When a robot's waist is driven into its end stop, this part is sacrificed to save the castings. One sits at each end of a sliding dog, so we need 3,000 a year plus spares.

It surrounds a 27.95 mm rod. One end is held in a socket of the dog, 33.6 mm in diameter and 4 mm deep; the other lands flat on an iron cheek. With the dog in the middle, the socket's floor is 157 mm from the cheek, and the dog must be free to slide 28 mm before anything touches. From there the part has to absorb about 4.4 kJ, once. The force must never pass 70 kN, or the finger that pushes the dog is at risk. A fitter renews it on site.

A thin tube that folds up like a concertina gives a long stroke at a fairly even force, and a saw makes it. I take annealed S235 precision tube, because soft steel folds where hard tube may split.

The outside is 33.7 mm, nominally 0.1 mm over the socket, so it stays in by its press fit. Precision tube of this size may come 0.15 mm under, which leaves it 0.05 mm loose; the socket end of such a piece is spread with a taper punch until it grips. A 2 mm wall leaves a bore of 29.7 mm, about 0.9 mm clear of the rod all round, and the rod keeps the tube from tipping over. The wall's section is π × 31.7 × 2 = 199 mm²; at about 350 MPa the first fold starts near 70 kN.

At 123 mm long it leaves the dog 34 mm of free travel. Of the 119 mm outside the socket, 86 mm should fold at an estimated 52 kN, which is 4.5 kJ. That is close to the need and the peak sits at its limit, so a crush test must confirm both. It is tumbled and blackened.

CAD program (build123d, mm):

```python
"""Crush tube."""

import math
from types import SimpleNamespace as Sizes
from build123d import *

OWN = Plane.XY
WAIST_STOP = Sizes(x=263, z=131, floor=106, gap=352, cheek=(54, 42, 152), ledge=243, rod=(28, 424), play=0.05, dog=(42, 46, 151), horn=(24, 171, 6.5),
                   tube=(29.7, 33.7, 123), socket=(33.6, 4), screw=194)


def outline(points):
    """A face inside corners (u, v) or (u, v, radius)."""
    spots, ends = [Vector(p[0], p[1]) for p in points], []
    for k, point in enumerate(points):
        here, radius = spots[k], point[2] if len(point) > 2 else 0
        back, on = (spots[k - 1] - here).normalized(), (spots[(k + 1) % len(spots)] - here).normalized()
        half = math.radians(back.get_angle(on)) / 2
        ends.append([here + back * (radius / math.tan(half)), here + (back + on).normalized() * (radius / math.sin(half) - radius),
                     here + on * (radius / math.tan(half))] if radius else [here])
    edges = []
    for end, following in zip(ends, ends[1:] + ends[:1]):
        edges += [Edge.make_three_point_arc(*end)] if len(end) > 1 else []
        edges.append(Edge.make_line(end[-1], following[0]))
    face = Face(Wire(edges))
    return face if face.normal_at().Z > 0 else outline(points[::-1])


def turned(plane, points, mode=Mode.ADD):
    """Revolves corners (r, z) about the plane's normal."""
    revolve(Plane(plane.origin, plane.x_dir, -plane.y_dir) * outline(points), Axis(plane.origin, plane.z_dir), mode=mode)


def ring(plane, bore, d, start, end, mode=Mode.ADD):
    turned(plane, [(bore / 2, start), (d / 2, start), (d / 2, end), (bore / 2, end)], mode)


with BuildPart() as tube:
    ring(OWN, *WAIST_STOP.tube[:2], 0, WAIST_STOP.tube[2])

result = tube.part
```
